This link joins shoulder and elbow of a welding robot, on one side of it. Datum: shoulder axis at x = z = 0, z toward the elbow; depth counts sideways from the robot's middle plane (mm).

- Shoulder reducer: Ø170 carrier at depth 150, twelve M12 on Ø140.
- Elbow reducer: Ø118 carrier at z = 790, depth 150, eight M10 on Ø92.
- Both are screwed from the outside.
- Turret lugs sweep up to depth 134. A Ø30 stop pin, pressed in 45 deep at (−21, 194), meets them through a Ø54 urethane sleeve, which seats at depth 138.
- Elbow stop: M12 bolt at (−29, 687), facing inward.
- Harness: runs along the arm, protected; clips at z = 205 and 595, depth 221.
- From outside: an M8 grease outlet on each reducer's axis, and an M5 earth screw at (−36, 204).
- Spare stop: M10 thread at (33, 193), facing inward.
- A zero mark on the edge of each hub.
- Peak bending: 3,060 N m about the shoulder axis, 2,000 N m sideways. Steady twist: 150 N m.
- Every kilogram loads the shoulder drive.
- 300 a year.

Low weight and a steady twist ask for a closed aluminium box. I cast it in A356, in sand round one long core; the volume would not repay a die.

The box is 147 mm wide, with walls of about 9 mm in the middle. It is 68 mm deep near the hubs and 108 in the middle, where the harness runs inside. Two mouths, 44 mm wide, let it in and out. They lie in the outer face near its middle line, where bending about the shoulder axis strains the wall least. Peak stresses stay below 25 MPa in that direction and about 35 sideways.

The hubs have radii of 127 and 85 mm. Each bolt ring lies in an open well, so the screws go in from outside through 17 mm of metal.

A Ø54 pillar through the box backs the stop pin's socket, since a wall alone could not hold a pin 45 mm deep. Both carrier seats are milled in one set-up, which keeps the two axes parallel.

The model, in build123d:

```python
"""Upper arm."""

from functools import cache
from math import acos, atan2, cos, hypot, radians, sin, tan
from typing import NamedTuple
from build123d import *

TOP, SIDE, FRONT = Plane.XY, Plane.XZ, Plane.YZ


class Level(NamedTuple):
    """A face parallel to a plane, which looks along the plane's normal (way 1) or against it (way -1)."""
    plane: Plane
    z: float
    way: int = 1

    def frame(self, u=0, v=0):
        return Plane(self.plane.from_local_coords((u, v, self.z)), self.plane.x_dir, self.plane.z_dir * self.way)

    def raised(self, height):
        return Level(self.plane, self.z + self.way * height, self.way)


class Flat(NamedTuple):
    """A machined face: all within the outline is taken off, from height above the level down to it."""
    level: Level
    outline: list
    height: float


class Bore(NamedTuple):
    """A stepped bore, (diameter, depth) from the mouth inward. Fits have a lead-in; cored is the hole as cast."""
    level: Level
    centre: tuple
    steps: list
    fits: tuple = ()
    cored: tuple = (0, 0)
    height: float = 0


class Holes(NamedTuple):
    """Holes that are "drilled" through, "tapped" blind, "tapped through", "reamed" or "countersunk"; seat is a spot face (diameter, height)."""
    level: Level
    points: list
    d: float
    depth: float
    kind: str = "drilled"
    seat: tuple = None


def polar(radius, angle, centre=(0, 0)):
    return centre[0] + radius * cos(radians(angle)), centre[1] + radius * sin(radians(angle))


def ring(d, count, start=0, centre=(0, 0)):
    return [polar(d / 2, start + 360 * k / count, centre) for k in range(count)]


def rect(u0, u1, v0, v1, r=0):
    return [(u0, v0, r), (u1, v0, r), (u1, v1, r), (u0, v1, r)]


PITCH = {3: 0.5, 4: 0.7, 5: 0.8, 6: 1, 8: 1.25, 10: 1.5, 12: 1.75, 14: 2, 16: 2}  # ISO 261
DRAFT, STOCK, LEAD_IN, BLEND = 1.2, 3, 0.5, 2.2
CENTRE = (0, 0)
STOP_BOLT = (22, 25, 12, 18)  # buffered head and thread of the end stop on J3
STOP_PIN = 30
STOP_PIN_SUNK = 45


def zero_mark(level, point):
    """One of two marks that face each other across a joint when its axis stands at zero."""
    return Holes(level, [point], 3, 3)


UPPER_ARM = 790


class Reducer(NamedTuple):
    outside: float
    body: float
    spigot: float
    flange: float
    length: float
    carrier: float
    case_bolts: list
    case_hole: float
    carrier_bolts: list
    carrier_thread: int
    hollow: float
    seal: float
    gear: tuple = None  # the input gear's diameter and length


J2_REDUCER = Reducer(222, 184, 10, 24, 70, 170, ring(204, 12, 15), 11, ring(140, 12, 15), 12, 43, 110, (42, 82))
J3_REDUCER = Reducer(160, 130, 8, 20, 55, 118, ring(148, 12, 15), 6.6, ring(92, 8, 22.5), 10, 41, 64, (40, 67))
J1_STOP_RADIUS = 175
CLIP_SEAT = 221
ARM_CLIP_REACH = 16
J1_CASE_TOP = 321
PLINTH_END = -J1_STOP_RADIUS - 27
TURRET_SOLE = Flat(Level(TOP, J1_CASE_TOP, -1), rect(-158, 158, -140, 4 - PLINTH_END), 7)
J1_STOP_SOCKET = Bore(TURRET_SOLE.level, (0, J1_STOP_RADIUS), [(STOP_PIN, STOP_PIN_SUNK)], (STOP_PIN,))
ARM_FACE, ARM_SEAT, ARM_PARTING, ARM_NECK, ARM_BACK, ARM_WALL = 146, 150, 172, 214, 254, 9
ARM_HALF, ARM_CORNER, LOWER_HUB, UPPER_HUB = 74, 19, 127, 85
BEAM_START, BEAM_END = 224, 668
BEAM_RAMPS = (230, 300, 500, 570)
HUB_WALLS, HUB_WELLS = (98, 76), (172, 124)  # the box ends in a ring wall round each hub's bolts: its radius, and the well's diameter
BOX_ROOM = [(-80, 62, 5), (-35, 98, 20), (35, 98, 20), (80, 62, 5), (64, BEAM_START, 60), (64, 745, 5), (28, 717, 15), (-28, 717, 15), (-64, 745, 5), (-64, BEAM_START, 60)]
ARM_MOUTHS = [rect(-22, 22, z, z + 76, 18) for z in (236, 484)]
STOP_PAD, STOP_AT, SPARE_STOP_AT = rect(-56, 60, 164, 222, 28), (-21, 194), (33, 193)
GATE_PAD = rect(-16, 16, -LOWER_HUB - 1, 14 - LOWER_HUB, 2)
ELBOW_STOP_PAD = [(-58, 680, 8), (0, 664, 130), (50, 678, 8), (44, 704, 8), (0, 692, 100), (-52, 706, 8)]
J2_CARRIER_BORE = Bore(Level(SIDE, ARM_FACE, -1), CENTRE, [(J2_REDUCER.carrier, ARM_SEAT - ARM_FACE)], (J2_REDUCER.carrier,))
J3_CARRIER_BORE = Bore(Level(SIDE, ARM_FACE, -1), (0, UPPER_ARM), [(J3_REDUCER.carrier, ARM_SEAT - ARM_FACE)], (J3_REDUCER.carrier,))
J2_CARRIER_HOLES = Holes(Level(SIDE, 167), J2_REDUCER.carrier_bolts, 13.5, 17, seat=(22, 5))
J3_CARRIER_HOLES = Holes(Level(SIDE, 167), [(u, UPPER_ARM + v) for u, v in J3_REDUCER.carrier_bolts], 11, 17, seat=(20, 5))
BUFFER = 54
STOP_PILLAR = 54
BUFFER_SEAT = Bore(Level(SIDE, ARM_FACE - 10, -1), STOP_AT, [(BUFFER + 2, 2)])
J2_STOP_SOCKET = Bore(BUFFER_SEAT.level.raised(-2), STOP_AT, J1_STOP_SOCKET.steps, J1_STOP_SOCKET.fits)
ARM_EARTH_TAP = Holes(Level(SIDE, ARM_NECK + 2), [(-36, 204)], 5, 9, "tapped", (20, STOCK))
SPARE_STOP_TAP = Holes(Level(SIDE, ARM_FACE - 10, -1), [SPARE_STOP_AT], 10, 18, "tapped")
ARM_GREASE_TAPS = Holes(Level(SIDE, ARM_PARTING), [CENTRE, (0, UPPER_ARM)], 8, ARM_PARTING - ARM_SEAT, "tapped through")  # outlets of J2 and J3
J3_STOP_RADIUS, J3_STOP_BEARING = 107, -106
J3_STOP_TAP = Holes(Level(SIDE, 142, -1), [polar(J3_STOP_RADIUS, J3_STOP_BEARING, (0, UPPER_ARM))], STOP_BOLT[2], 30, "tapped through", (24, 3))
ARM_MARKS = [zero_mark(Level(FRONT, LOWER_HUB), (-167, 0)), zero_mark(Level(FRONT, -UPPER_HUB, -1), (-167, UPPER_ARM))]
ARM_CLIPS = (205, 595)
ARM_CLIP_TAPS = [Holes(Level(SIDE, CLIP_SEAT), [(ARM_CLIP_REACH, z)], 5, 10, "tapped", (50, STOCK)) for z in ARM_CLIPS]


def corners(outline):
    """Each corner of an outline as (start, middle, end) of its arc; a sharp corner has no middle."""
    result = []
    for before, here, after in zip(outline[-1:] + outline[:-1], outline, outline[1:] + outline[:1]):
        point, radius = Vector(*here[:2]), here[2] if len(here) > 2 else 0
        back, on = (Vector(*before[:2]) - point).normalized(), (Vector(*after[:2]) - point).normalized()
        if radius:
            half = acos(back.dot(on)) / 2
            result.append((point + back * (radius / tan(half)), point + (back + on).normalized() * (radius / sin(half) - radius), point + on * (radius / tan(half))))
        else:
            result.append((point, None, point))
    return result


def sketch(plane, outline, level=0):
    """The face within an outline."""
    edges, arcs = [], corners(outline)
    for (start, middle, end), following in zip(arcs, arcs[1:] + arcs[:1]):
        if middle is not None:
            edges.append(Edge.make_three_point_arc(start, middle, end))
        edges.append(Edge.make_line(end, following[0]))
    return plane.offset(level) * Face(Wire(edges))


def inset(outline, distance):
    """The outline with every side moved inward."""
    turn = 1 if sum(a[0] * b[1] - b[0] * a[1] for a, b in zip(outline, outline[1:] + outline[:1])) > 0 else -1
    result = []
    for before, here, after in zip(outline[-1:] + outline[:-1], outline, outline[1:] + outline[:1]):
        point, radius = Vector(*here[:2]), here[2] if len(here) > 2 else 0
        a, b = (point - Vector(*before[:2])).normalized(), (Vector(*after[:2]) - point).normalized()
        point += Vector(-a.Y - b.Y, a.X + b.X) * (turn * distance / (1 + a.dot(b)))
        convex = 1 if a.cross(b).Z * turn > 0 else -1
        result.append((point.X, point.Y, max(radius - convex * distance, 1) if radius else 0))
    return result


def pad(plane, outline, start, end, mode=Mode.ADD):
    extrude(sketch(plane, outline, start), end - start, dir=plane.z_dir, mode=mode)


def lofted(plane, sections):
    """The solid through (level, outline) sections."""
    return Solid.make_loft([sketch(plane, outline, level).outer_wire() for level, outline in sections], ruled=True)


def drafted(plane, outline, start, end, parting, edges=(0, 0)):
    """A cast block that has this outline at the parting and tapers away from it; edges are the radii round its two ends."""
    widest = min(max(parting, start), end)
    block = lofted(plane, [(z, inset(outline, abs(z - widest) * tan(radians(DRAFT)))) for z in sorted({start, widest, end})])
    for level, radius in zip((start, end), edges):
        if radius:
            block = block.fillet(radius, [e for e in block.edges() if all(abs(plane.to_local_coords(e @ t).Z - level) < 1e-4 for t in (0, 0.5, 1))])
    return block


def revolved(profile, plane=TOP, centre=CENTRE):
    """The solid of a turned profile about the plane's normal."""
    section = sketch(Plane.XZ, [(d / 2, *rest) for d, *rest in profile])
    return Solid.revolve(section, 360, Axis.Z).transform_shape(Level(plane, 0).frame(*centre).reverse_transform)


def blend(builder, radius=BLEND):
    """Rounds the inside corners that a casting has so far."""
    body, normals = builder.part.solid(), {}
    for face in body.faces():
        for edge in face.edges():
            normals.setdefault(edge, []).append(face.normal_at(edge @ 0.5))
    turns = {edge: pair[0] - pair[-1] for edge, pair in normals.items()}
    fillet([edge for edge, turn in turns.items() if turn.length > 0.5 and body.is_inside(edge @ 0.5 + turn.normalized() * 0.2)], radius)


def bore(*bores):
    for item in bores:
        profile, top = [(0, item.height)], item.height
        for d, depth in item.steps:
            profile += [(d + 2 * LEAD_IN, top), (d, top - LEAD_IN)] if d in item.fits else [(d, top)]
            profile.append((d, -depth))
            top = -depth
        add(revolved(profile + [(0, top)], item.level.frame(*item.centre)), mode=Mode.SUBTRACT)


def pilot(holes):
    """Diameter and full depth of the drill that goes before a tap or reamer."""
    if holes.kind == "reamed":
        return round(holes.d - (0.2 if holes.d < 13 else 0.5), 1), holes.depth + 1
    return round(holes.d - PITCH[holes.d] + 0.01, 1), holes.depth + 2.5 * PITCH[holes.d]


def drill(*patterns):
    for holes in patterns:
        profile = [(0, holes.seat[1]), holes.seat, (holes.seat[0], 0)] if holes.seat else [(0, 0)]
        profile += [(2 * holes.d, 0), (holes.d, -holes.d / 2)] if holes.kind == "countersunk" else [(holes.d, 0)]
        profile.append((holes.d, -holes.depth))
        if holes.kind in ("tapped", "reamed"):
            d, depth = pilot(holes)
            profile += [(d, -holes.depth), (d, -depth), (0, -depth - 0.3 * d)]
        else:
            profile.append((0, -holes.depth - 0.3 * holes.d))
        add([revolved(profile, holes.level.frame(*point)) for point in holes.points], mode=Mode.SUBTRACT)


def hub_corners(radius, waist):
    """The two corners that round an arm's end about the origin, with flanks that run to the beam at that distance."""
    flank = atan2(waist, ARM_HALF) - acos(radius / hypot(ARM_HALF, waist))
    x = radius * (1 + sin(flank)) / cos(flank)
    return [(-x - 0.1, -radius, radius), (x + 0.1, -radius, radius)]


def beam_section(half, start, end, radius):
    """The beam across its length, widest on the parting."""
    near, far = (half - abs(depth - ARM_PARTING) * tan(radians(DRAFT)) for depth in (start, end))
    return [(half, -ARM_PARTING), (near, -start, radius), (-near, -start, radius), (-half, -ARM_PARTING), (-far, -end, radius), (far, -end, radius)]


def arm_outline(lower, upper):
    """The arm from the side, with these radii about shoulder and elbow."""
    end = [(-x, UPPER_ARM - z, r) for x, z, r in hub_corners(upper, UPPER_ARM - BEAM_END)]
    return [*hub_corners(lower, BEAM_START), (ARM_HALF, BEAM_START, 60), (ARM_HALF, BEAM_END, 60), *end, (-ARM_HALF, BEAM_END, 60), (-ARM_HALF, BEAM_START, 60)]


@cache
def arm_form():
    a, b, c, d = BEAM_RAMPS
    section = beam_section(ARM_HALF - 0.5, ARM_FACE, ARM_BACK, ARM_CORNER)
    # The middle of the box is deeper, and takes the harness
    with BuildPart() as beam:
        pad(TOP, section[:1] + section[3:], a, d)
        pad(FRONT, [(-ARM_PARTING, a), (7 - ARM_NECK, a), (-ARM_BACK - 1, b, 60), (-ARM_BACK - 1, c, 60), (7 - ARM_NECK, d), (-ARM_PARTING, d)], -LOWER_HUB, LOWER_HUB, Mode.INTERSECT)
    with BuildPart() as form:
        add(drafted(SIDE, arm_outline(LOWER_HUB, UPPER_HUB), ARM_FACE, ARM_PARTING, ARM_PARTING, (ARM_CORNER, 0)))
        add(drafted(SIDE, GATE_PAD, ARM_PARTING - 17, ARM_PARTING, ARM_PARTING))
        # Stop pads on the inner face
        add(lofted(SIDE, [(ARM_FACE - 6, inset(STOP_PAD, 6)), (ARM_FACE + 1, STOP_PAD)]))
        add(lofted(SIDE, [(ARM_FACE - 6, inset(ELBOW_STOP_PAD, 5)), (ARM_FACE + 1, ELBOW_STOP_PAD)]))
        for centre, size in ((STOP_AT, 44), (SPARE_STOP_AT, 30)):
            add(revolved([(0, ARM_FACE - 10), (size - 1, ARM_FACE - 10), (size, ARM_FACE - 5), (0, ARM_FACE - 5)], SIDE, centre))
        blend(form)
        # Closed box from hub to hub, with a well for each ring of bolts, two pads for the harness clips, and an earth boss
        add(drafted(SIDE, inset(arm_outline(*HUB_WALLS), 0.5), ARM_PARTING, ARM_NECK, ARM_PARTING, (0, 6)))
        add(lofted(SIDE, [(ARM_PARTING + rise, inset(arm_outline(*(wall + foot for wall in HUB_WALLS)), 1)) for rise, foot in ((0, 5), (5, 0))]))
        add(beam.part)
        for well, z in zip(HUB_WELLS, (0, UPPER_ARM)):
            add(revolved([(0, ARM_PARTING), (well, ARM_PARTING, 4), (well + 3, ARM_NECK), (0, ARM_NECK)], SIDE, (0, z)), mode=Mode.SUBTRACT)
        add([drafted(SIDE, rect(-8, 26, z - 9, z + 9, 6), ARM_NECK - 1, CLIP_SEAT + 2, ARM_NECK - 1) for z in ARM_CLIPS])
        add(revolved([(0, ARM_NECK - 1), (17, ARM_NECK - 1), (16, ARM_NECK + 4), (0, ARM_NECK + 4)], SIDE, ARM_EARTH_TAP.points[0]))
    return form.part


@cache
def arm_room():
    a, b, c, d = BEAM_RAMPS
    floor, neck, back = ARM_FACE + ARM_WALL, ARM_NECK - ARM_WALL, ARM_BACK - ARM_WALL
    with BuildPart() as room:
        pad(TOP, beam_section(ARM_HALF - ARM_WALL, floor, back, ARM_CORNER - ARM_WALL), a, d)
        pad(FRONT, [(9 - neck, a), (-ARM_PARTING, a), (1 - floor, b), (1 - floor, c), (-ARM_PARTING, d), (9 - neck, d), (-back - 1, c - 3, 50), (-back - 1, b + 3, 50)], -LOWER_HUB, LOWER_HUB, Mode.INTERSECT)
        add(drafted(SIDE, BOX_ROOM, ARM_PARTING, neck, ARM_PARTING, (3, 3)))
        flank = [(STOP_PILLAR + 8, ARM_PARTING), (STOP_PILLAR, ARM_PARTING, 3), (STOP_PILLAR, neck, 3), (STOP_PILLAR + 8, neck)]
        add(revolved([(0, ARM_FACE), *flank, (0, ARM_NECK)], SIDE, STOP_AT), mode=Mode.SUBTRACT)
        for mouth in ARM_MOUTHS:
            pad(SIDE, mouth, neck - 4, ARM_BACK + 1)
    return room.part


with BuildPart() as arm:
    add(arm_form())
    add(arm_room(), mode=Mode.SUBTRACT)
    bore(J2_CARRIER_BORE, J3_CARRIER_BORE, BUFFER_SEAT, J2_STOP_SOCKET)
    drill(J2_CARRIER_HOLES, J3_CARRIER_HOLES, ARM_EARTH_TAP, SPARE_STOP_TAP, J3_STOP_TAP, ARM_GREASE_TAPS, *ARM_CLIP_TAPS, *ARM_MARKS)

result = arm.part
```
